The servo reads its own angle through this coupling, between the output gear and a potentiometer's shaft. Any lost motion here becomes an error at the arm.

Datum is the ceiling of the gear's seat. The seat is 7.94 mm across and runs 1.0 mm down, where a bearing's outer ring begins; leave that ring free. Above the ceiling is a round space, 4.4 mm across and 3.8 high. A blind hole, 1.05 mm across and 0.8 deep, lies 3.15 mm off the axis to set the angle.

The shaft comes from below during assembly. It is 3 mm across with two flats 2 mm apart, parallel to the line from axis to hole. The flats run from 1.3 mm below the ceiling to 3.4 mm above it. Its axis may lie 0.05 mm off the gear's.

The coupling turns 95° each way, in grease and vibration. 30,000 a year.

No play and a shaft slightly off centre call for springs, so two jaws press on the flats. Acetal suits them: it is springy and slides well, and the whole coupling moulds in one piece.

A disc 8 mm across gives 0.06 mm of press in the seat. At 0.8 mm thick it stays 0.2 mm clear of the bearing. A peg of 1 × 0.7 mm enters the blind hole and sets the jaws square.

The jaws stand 3.2 mm high inside a 3.8 mm circle, which leaves them 0.3 mm to spread. Their tips are 1.7 mm apart, so each is pushed out 0.15 mm by the flats and presses with an estimated 3 N. With the shaft 0.05 mm off centre, one jaw bends 0.2 mm, and strain at its root is about 3 × 0.84 × 0.2 / (2 × 3.1²) = 2.6%. Creep over the years is still to be tested.

The window through the disc is 3.4 × 2.2 mm, flared below to catch the shaft. It narrows upward, so one tapered blade in the tool forms window and jaws.

The model, in CadQuery:

```python
"""Potentiometer drive, the way up it is fitted: z = 0 is the disc's underside, the ceiling of the gear's seat is at z = 0.8, and the blind hole lies on +X."""

import math
import cadquery as cq

LOWER_SEAM, DECK = 3.5, 24.5
CASE_TAPER = 0.2
DRAFT = math.degrees(math.atan(CASE_TAPER / (DECK - LOWER_SEAM)))
LEAD_IN = 0.3
SLIP = 0.02
EDGE = 0.1
DRIVE_D, DRIVE_T = 8, 0.8
JAW_D, JAW_W, JAW_L, JAW_LAND, JAW_GRIP = 3.8, 2.2, 3.2, 0.8, 0.15  # each jaw is drawn JAW_GRIP into its flat, and presses with about 3 N
WINDOW_L = 3.4
WINDOW_W = 2.2
KEY_R = 3.15
KEY_D = 1
KEY_H = 0.7
POT_FLATS = 2


def jaw_gap():
    """The way for the potentiometer's shaft: a flared window in the drive's disc, narrowing between the jaws."""
    tips, top = POT_FLATS / 2 - JAW_GRIP, DRIVE_T + JAW_L
    half = [(WINDOW_W / 2 + LEAD_IN, 0), (WINDOW_W / 2, LEAD_IN), (tips + SLIP / 2, top - JAW_LAND), (tips, top)]
    outline = half + [(-y, z) for y, z in reversed(half)]
    return cq.Workplane("YZ").polyline(outline).close().extrude(WINDOW_L / 2, both=True)


disc = cq.Workplane("XY").circle(DRIVE_D / 2).extrude(DRIVE_T).faces(">Z").edges().chamfer(2 * EDGE)

deck = cq.Workplane("XY", origin=(0, 0, DRIVE_T))
jaws = (
    deck.circle(JAW_D / 2)
    .extrude(JAW_L, taper=DRAFT)
    .intersect(cq.Workplane("XY", origin=(0, 0, DRIVE_T)).rect(JAW_W, 2 * JAW_D).extrude(JAW_L, taper=DRAFT))
)

key = (
    cq.Workplane("XY", origin=(KEY_R, 0, DRIVE_T))
    .circle(KEY_D / 2)
    .extrude(KEY_H)
    .faces(">Z")
    .edges()
    .chamfer(2 * EDGE)
)

result = disc.union(jaws).cut(jaw_gap()).union(key)
```
